Job: a small latch lever that holds a port door shut on its sponge seal. Two sit on each 8 mm shaft, and a cabinet has two shafts, so 400 a year.

Take the shaft's axis as datum. With the door shut, its flat back face lies 7.5 mm above the axis, and its edge is 16.4 mm to the left. The lever must press on that face. To free the door the shaft turns 90 degrees, lifting the lever up and away. There it must stop against the door's ring: an upright edge 7.5 mm left of the axis, whose top is 9 mm below it.

The seal asks about 35 N of each lever, but the drive can put its full 3 N·m on one. A 3 mm grooved pin locks lever to shaft. Humid gas at up to 40 °C; wiped with dilute bleach.

Bleach and damp call for 316 stainless steel. The lever is a flat profile, so it is laser cut from 8 mm plate; the bore is then reamed to 8.05 mm and a 3 mm pin hole reamed across it. The pin has 2.5 mm of metal on either side.

The hook's underside is flat at 7.5 mm above the axis as far as 20 mm out, so it covers 3.6 mm of the door's edge. Beyond that it slopes up to the tip.

The weakest section is above the bore, where the pin hole leaves 5 x 11.4 mm. With 3 N·m on one lever it sees 3,000 / 108 = 28 MPa.

The opposite end is a heel 13 mm long with a flat side 7.5 mm from the axis. After 90 degrees that flat meets the ring's edge and overlaps it by 13 - 9 = 4 mm. The lever is thus its own stop.

CAD program (build123d, mm):

```python
"""Engager. The hook's tip draws the door in and its root presses it; the heel meets the ring when it has turned clear."""

from build123d import *

LEAF_T = 15
HEEL = 13
SHAFT_D = 8
ENGAGER_T = 8
FRONT = (0, -1, 0)
BACK = (0, 1, 0)
LEFT = (-1, 0, 0)
RIGHT = (1, 0, 0)
UNDER = (Align.CENTER, Align.CENTER, Align.MAX)
CUT = Mode.SUBTRACT


def facing(way, x=0, y=0, z=0):
    """A place whose z points that way; on an upright face its y points up."""
    return Location(Plane((x, y, z), {BACK: LEFT, RIGHT: BACK, LEFT: FRONT}.get(way, RIGHT), way))


def blend(sketch, r, *points):
    """Rounds the corners of a sketch that lie nearest to the points."""
    fillet([sketch.vertices().sort_by_distance((*p, 0))[0] for p in points], r)


def drill(places, d, depth):
    with Locations(*places):
        Cylinder(d / 2, depth, align=UNDER, mode=CUT)


h = LEAF_T / 2
with BuildPart() as p:
    with BuildSketch() as s:
        Polygon((-h, -h), (HEEL, -h), (HEEL, h), (5, 2 * h), (-34, 18), (-36, 12), (-20, h), (-h, h), align=None)
        blend(s, 2, (-h, -h), (-34, 18), (-36, 12), (-h, h))
        Circle(SHAFT_D / 2 + 0.025, mode=CUT)
    extrude(amount=ENGAGER_T)
    drill([facing(FRONT, 0, -h, ENGAGER_T / 2)], 3, 4 * h)

result = p.part
```
